A ducted fan on a drone's tail needs its outer skin and air inlet. Measure z forward along the fan's axis from the nozzle's exit.

The fan's duct has a bore of 166 mm, is 169.2 mm outside and ends at z 177.9. A rim on the duct, 184.3 mm across, lies at z 73 to 77. The nozzle's skin ends at z 73 with an outside diameter of 187 mm, and your skin must carry on from it flush. At the lowest point a lead with a plug of 16 × 8.2 mm passes out radially at z 104, the long side along the axis.

The fan gives 27 N standing still and also runs at 22 m/s, so air must enter cleanly in both cases. Your skin and the nozzle's are glued to a mount below, and pass the fan's thrust and weight to it. The outside may grow to 220 mm and reach z 220. It stands in sun and dew. 60 a year.

The fan also pulls hard while the aircraft stands still, when air comes in from the sides. A sharp edge would make it break away, so the inlet needs a round lip that turns smoothly into the bore. Lip, skin and inner collar make one hollow ring, which I print in PA12, standing on its axis so that it stays round.

The skin starts flush at 187 mm, swells to 200 mm at z 138 and closes to the lip at z 198. It is 1.2 mm thick, or 0.95 mm under the shallow groove along each side, as the air loads and its share of the fan's thrust and weight are small. At the rear it slips over the duct's rim with 0.15 mm for glue at z 73. The skin flares, so this gap widens to about 0.75 mm at z 77, and the glue must be a thickened epoxy that fills it. In front a collar fits over the duct's end with 0.1 mm of play, so the lip is centred on the bore and the step between them stays small. Printed PA12 holds only about ±0.3%, which is ±0.5 mm on these diameters and more than either gap allows. So try each ring dry on its duct, and sand the collar's bore and the duct's rim until it slides on. If the collar is loose, line the lip up with the bore while the glue sets.

A slot of 17.5 × 9.5 mm at z 104 passes the plug. The piece is dyed, so no paint can chip at the lip.

CAD program (CadQuery, mm):

```python
"""Cowl. The nacelle's outer skin with the inlet lip. z runs forward from the nozzle's exit, and x points down."""

import cadquery as cq

FIT = 0.1
COWL_OUT = [(93.5, 73), (98, 106), (100, 138), (98.5, 165), (94, 187), (88, 198)]
LIP_IN = [(84.2, 194), (83, 186), (83, 178)]
COWL_SEAM = (0.8, 0.25)  # a groove along each side of the skin: width, depth
NACELLE_WALL = 1.2
DUCT_R = 83
DUCT_WALL = 1.6
VANES = 5
VANE_Z = 104
VANE_LEAN = 7
VANE_WAY = (17.5, 9.5)


def between(a, b):
    """The outline that two curves enclose."""
    return cq.Wire.assembleEdges(
        [
            a,
            cq.Edge.makeLine(a.endPoint(), b.endPoint()),
            b,
            cq.Edge.makeLine(b.startPoint(), a.startPoint()),
        ]
    )


def thinner(points, by):
    return [(r - by, z) for r, z in points]


def vane_place(k):
    """A place on the duct's bore, at one of the vanes that stand in it: z points outward, x forward. Only the lowest, 0, is used here; the lead comes out through it."""
    return (
        cq.Location((0, 0, 0), (0, 0, 1), 360 * k / VANES)
        * cq.Location((DUCT_R, 0, VANE_Z))
        * cq.Location((0, 0, 0), (0, 0, 1), VANE_LEAN if k else 0)
        * cq.Location(cq.Plane((0, 0, 0), (0, 0, 1), (1, 0, 0)))
    )


def vane_way():
    """Wide enough for the lead's plug."""
    return (
        cq.Workplane(cq.Plane(vane_place(0)))
        .rect(*VANE_WAY)
        .extrude(40)
        .edges("|X")
        .fillet(2.5)
    )


(r_lip, z_lip), z_duct = COWL_OUT[-1], LIP_IN[-1][1]
outer = COWL_OUT + LIP_IN
inner = [
    *thinner(COWL_OUT[:-1], NACELLE_WALL),
    (r_lip - 0.2, z_lip - 2),
    (LIP_IN[0][0] + 1.5, LIP_IN[0][1] - 1),
    *thinner(LIP_IN[1:], -DUCT_WALL),
]
skin = (
    cq.Sketch()
    .spline(outer)
    .spline(inner)
    .segment(outer[0], inner[0])
    .segment(outer[-1], inner[-1])
    .assemble()
)
cowl = cq.Workplane("XZ").placeSketch(skin).revolve(360, (0, 0, 0), (0, 1, 0))

r = DUCT_R + DUCT_WALL + FIT
collar = (
    cq.Workplane("XZ")
    .polyline(
        [
            (r, z_duct - 7),
            (r + 0.5, z_duct - 8),
            (r + 1.5, z_duct - 8),
            (r + 1.5, z_duct + 2),
            (r - 1, z_duct + 5),
            (r - 1, z_duct),
            (r, z_duct),
        ]
    )
    .close()
    .revolve(360, (0, 0, 0), (0, 1, 0))
)  # collar for the duct
cowl = cowl.union(collar).cut(vane_way())

for s in (1, -1):
    curves = [
        cq.Edge.makeSpline([cq.Vector(0, s * r, z) for r, z in thinner(outer, depth)])
        for depth in (COWL_SEAM[1], -1)
    ]
    floor, above = (c.trim(c.paramAt(0.01), c.paramAt(0.78)) for c in curves)
    groove = (
        cq.Workplane("YZ")
        .add(cq.Face.makeFromWires(between(floor, above)))
        .extrude(COWL_SEAM[0] / 2, both=True)
    )
    cowl = cowl.cut(groove)

result = cowl
```
